- Leads hot refrigerant vapour from a tee in the compressor's discharge to a solenoid valve; 1,500 a year.
- Datum: the tee's mouth; x right, y rearward, z up.
- Tee: mouth at (0, 0, 0), facing forward.
- Valve: mouth at (30, 39, -181.5), also facing forward, fixed to the base.
- Both have brazing sockets for 7.94 mm tube, 8 deep.
- Keep clear of a fan guard: radius 152 about an axis along y through x -140, z -127.5, ending at y -23.
- A side panel's louvres start at x 58.
- R134a at up to 21 bar; the line warms by about 70 K in use.

Both mouths face forward, so the line leaves the tee, turns down and comes back into the valve: a U with two 90° bends. I bend it from one soft copper tube, so the only joints are the two brazed ends.

The tube is 7.94 mm with a 0.75 mm wall, which fits both sockets. At 21 bar the hoop stress is 2.1 × 7.94 / 1.5 = 11 MPa. Both bends have a 16 mm radius, so one tool serves.

The long leg runs 31 mm ahead of the tee and slants 30 mm to the right on its way down. At the nearest point it passes about 3 mm outside the guard's radius. It stays well short of the louvres.

Over the 181.5 mm drop, 70 K lengthens the copper by about 0.2 mm. The two forward arms bend and take that up, where a straight link would push on the brazed joints.

The model, in CadQuery:

```python
"""Hot gas line. The origin is the tube's end inside the tee, 8 mm behind the tee's mouth."""

import cadquery as cq

X = cq.Vector(1, 0, 0)
Y = cq.Vector(0, 1, 0)
COIL = cq.Vector(0, 42.5, 254)
COIL_ROWS = 3
COIL_TUBES = 10
TUBE_PITCH = 30
ROW_PITCH = 25.98
COIL_END = 158
LINE_D = 7.94
TUBE_WALL = 0.75
BRAZE_DEEP = 8
NIPPLE_LONG = 28
LINE_BEND = 16
EVAPORATOR = cq.Vector(141, 425, 286)  # middle of its back plate
EVAPORATOR_PORTS = (42, 172)
LOW_Z = EVAPORATOR.z - EVAPORATOR_PORTS[1] / 2
SOLENOID_LONG = 60
TEE_LONG = 28
NIPPLE_GAP = NIPPLE_LONG - 2 * BRAZE_DEEP
HOT_VALVE = cq.Vector(170, 240, LOW_Z)
HOT_LOOP_Y = 140
TUBES = [[((row - 1) * ROW_PITCH, (k - (COIL_TUBES - 1) / 2 + (0.25 if row == 1 else -0.25)) * TUBE_PITCH) for k in range(COIL_TUBES)] for row in range(COIL_ROWS)]
COIL_IN = COIL + cq.Vector(COIL_END, *TUBES[2][-1])
SWITCH_TEE = cq.Vector(100, 185, COIL_IN.z)
HOT_TEE = SWITCH_TEE + X * (TEE_LONG + NIPPLE_GAP)

HOT_GAS_LINE = [
    HOT_TEE - Y * (TEE_LONG / 2 - BRAZE_DEEP),
    cq.Vector(HOT_TEE.x, HOT_LOOP_Y, HOT_TEE.z),
    cq.Vector(HOT_VALVE.x, HOT_LOOP_Y, LOW_Z),
    HOT_VALVE - Y * (SOLENOID_LONG / 2 - BRAZE_DEEP),
]


def tube(points, d, bore, radius):
    """A U-shaped tube along a route, bent to one radius; its first point is the origin."""
    start, low, far, end = [p - points[0] for p in points]
    across = far - low
    span = across.Length
    path = (
        cq.Workplane(cq.Plane(origin=(0, 0, 0), xDir=across, normal=across.cross(Y)))
        .moveTo(0, start.y)
        .lineTo(0, low.y + radius)
        .tangentArcPoint((radius, low.y), relative=False)
        .lineTo(span - radius, low.y)
        .tangentArcPoint((span, low.y + radius), relative=False)
        .lineTo(span, end.y)
        .wire()
    )
    return cq.Workplane("XZ").circle(d / 2).circle(bore / 2).sweep(path)


points = HOT_GAS_LINE
d = LINE_D
radius = LINE_BEND

result = tube(points, d, d - 2 * TUBE_WALL, radius)
```
